Design the guard that closes the tail of a scooter's propeller duct against fingers and lets the jet out. Its seat is the datum: a ledge in a bore 89.4 mm across and 2.5 mm deep, with a 4.5 mm wide notch at 180°. Three screw holes for 2.2 mm screws lie on a radius of 42.2 mm at 0 and ±144°; the screws, 9.5 mm long, first cross a 1.5 mm ear. The blades turn 18 mm ahead of the seat, and their hub, 49.6 mm across, ends 13.5 mm ahead. A 12 mm test finger pushed with 10 N must not get through. The guard lives in salt water, and 8,000 a year are needed.

Thin bars block the jet least, so the material has to be stiff and strong: glass-filled nylon, moulded in one piece.

Six spokes, 1.9 mm wide and 4 mm deep, join a rim to a central cone. Alone they would leave radial openings of 18.5 mm. One 1.5 mm hoop halfway divides these into slots of 8.5 mm, which stop a 12 mm finger. If 10 N presses on the hoop midway between spokes, 33 mm apart, it bends with 83 N mm, or about 30 MPa in its 3.4 mm depth. The melt from two spokes also meets there, and such a weld in wet glass-filled nylon holds about 50 MPa, half as much as the sound material, so the hoop bears it.

The cone is 47.6 mm across at the seat and continues the line of the hub, 4 mm behind it, so that the water doesn't break away at the hub's end. Behind the seat it closes within 11.5 mm, too bluntly for the water to follow, which costs some thrust; at 15° to the axis it would be nearly 90 mm long. It is hollow with a 2.2 mm wall, and the mould is filled at its tip.

A 4 mm key enters the notch. Each screw has a 2 mm floor under its head, which leaves 6 mm of thread in the duct.

The model, in build123d:

```python
"""Outlet guard. z runs aft along the duct's axis, and the seat is at z = 114.5."""

import math
from build123d import *

UPWARD = (0, 0, 1)
DRAFT = 1.0
SEAT = 2.0  # floor under a screw's head
SMALL_CLEAR_D = 2.5
SMALL_WELL_D = 4.8
DUCT_FROM = 6.5
DUCT_TO = 113
DUCT_LINE = [(53.8, DUCT_FROM), (53.3, 35), (52.2, 60), (50.4, 85), (47.5, DUCT_TO)]  # r, z
TAIL_R = DUCT_LINE[-1][0]
DUCT_WALL = 2.8
HUB_R = 24.8
SPOKE_W = 1.9
BLADES = 5
GUARD_SPOKES, GUARD_SCREW_R, EAR_T, CONE_FROM, CONE_TO = 6, 42.2, 1.5, 105, 126
GUARD_ANGLES = [k * 720 / BLADES for k in (-1, 0, 1)]  # the propeller is fitted from behind, and its blades pass between the duct's bosses for these screws
HOOP_W, GUARD_RIM_R, CONE_R, CONE_WALL = 1.5, TAIL_R - DUCT_WALL - 1.4, HUB_R - 1, 2.2  # one hoop leaves slots of 8.5, which stop a finger
GUARD_KEY_W = 4


def tan(degrees):
    return math.tan(math.radians(degrees))


def polar(r, degrees):
    return r * math.cos(math.radians(degrees)), r * math.sin(math.radians(degrees))


def peg(tip, toward, d, length, draft=DRAFT):
    """A round boss, pin or hole, d across at its tip, that widens toward its root."""
    plane = Plane(tip, z_dir=toward)
    return Solid.make_cone(d / 2, d / 2 + length * tan(draft), length, plane) if draft else Solid.make_cylinder(d / 2, length, plane)


def pad(plane, width, length, radius, height, draft=DRAFT):
    """A rounded rectangle on a plane, raised along its normal; it narrows by the draft."""
    less = height * tan(draft)
    with BuildPart() as raised:
        with BuildSketch(plane):
            RectangleRounded(width, length, radius)
        with BuildSketch(plane.offset(height)):
            RectangleRounded(width - 2 * less, length - 2 * less, max(radius - less, 0.3))
        loft(ruled=True)
    return raised.part


def turned(*runs):
    """A solid of revolution about z. Each run is an (r, z) corner or a list of points on a curve."""
    runs = [[Vector(r, 0, z) for r, z in (run if isinstance(run, list) else [run])] for run in runs]
    edges = []
    for run, following in zip(runs, runs[1:] + runs[:1]):
        if len(run) > 1:
            edges.append(Edge.make_three_point_arc(*run) if len(run) == 3 else Edge.make_spline(run))
        if (following[0] - run[-1]).length > 1e-6:
            edges.append(Edge.make_line(run[-1], following[0]))
    return Solid.revolve(Face(Wire(edges)), 360, Axis.Z)


def axial(angle, r, z, way=-1):
    """A plane at radius r, facing forward or aft, with its x away from the axis."""
    return Plane((*polar(r, angle), z), x_dir=(*polar(1, angle), 0), z_dir=(0, 0, way))


def hoop(r, width, start, end):
    """A ring between two heights, narrowing toward the second."""
    less = abs(end - start) * tan(1.5)
    return turned((r - width / 2, start), (r + width / 2, start), (r + width / 2 - less, end), (r - width / 2 + less, end))


def cone_body(wall=0.0):
    """The tail cone behind the propeller; with wall, the room inside."""
    r, widest = CONE_R - wall, DUCT_TO + EAR_T
    front = (r - 0.15, CONE_FROM) if not wall else (r + 0.2, CONE_FROM - 1)
    return turned((0, front[1]), front, [(r, widest), (0.85 * r, widest + 0.55 * (CONE_TO - wall - widest)), (0.5 * r, widest + 0.88 * (CONE_TO - wall - widest)), (0.2 * r, CONE_TO - wall)], (0, CONE_TO - wall))


front = DUCT_TO + EAR_T
with BuildPart() as guard:
    with BuildSketch(Plane.XY.offset(front)):
        with PolarLocations(GUARD_RIM_R, GUARD_SPOKES):
            Rectangle(GUARD_RIM_R - CONE_R + 5, SPOKE_W, align=(Align.MAX, Align.CENTER))
    extrude(amount=4, taper=1.5)
    add([cone_body(), hoop(GUARD_RIM_R, SPOKE_W, front, front + 4.4), hoop((GUARD_RIM_R - SPOKE_W / 2 + CONE_R) / 2, HOOP_W, front, front + 3.4)])
    add(cone_body(CONE_WALL), mode=Mode.SUBTRACT)
    add(pad(axial(180, GUARD_RIM_R - 0.1, front), HOOP_W, GUARD_KEY_W, 0.4, EAR_T))
    # seats of the screws
    spots = [polar(GUARD_SCREW_R, angle) for angle in GUARD_ANGLES]
    add([pad(axial(angle, GUARD_SCREW_R - 0.3, front, 1), SMALL_WELL_D + 0.2, SMALL_WELL_D + 1.2, 1.5, SEAT) for angle in GUARD_ANGLES])
    add([pad(axial(angle, GUARD_SCREW_R + 1.5, front + SEAT, 1), SMALL_WELL_D + 3, SMALL_WELL_D, 2, 4, -DRAFT) for angle in GUARD_ANGLES] + [peg((*spot, front), UPWARD, SMALL_CLEAR_D, 3, 0) for spot in spots], mode=Mode.SUBTRACT)

result = guard.part
```
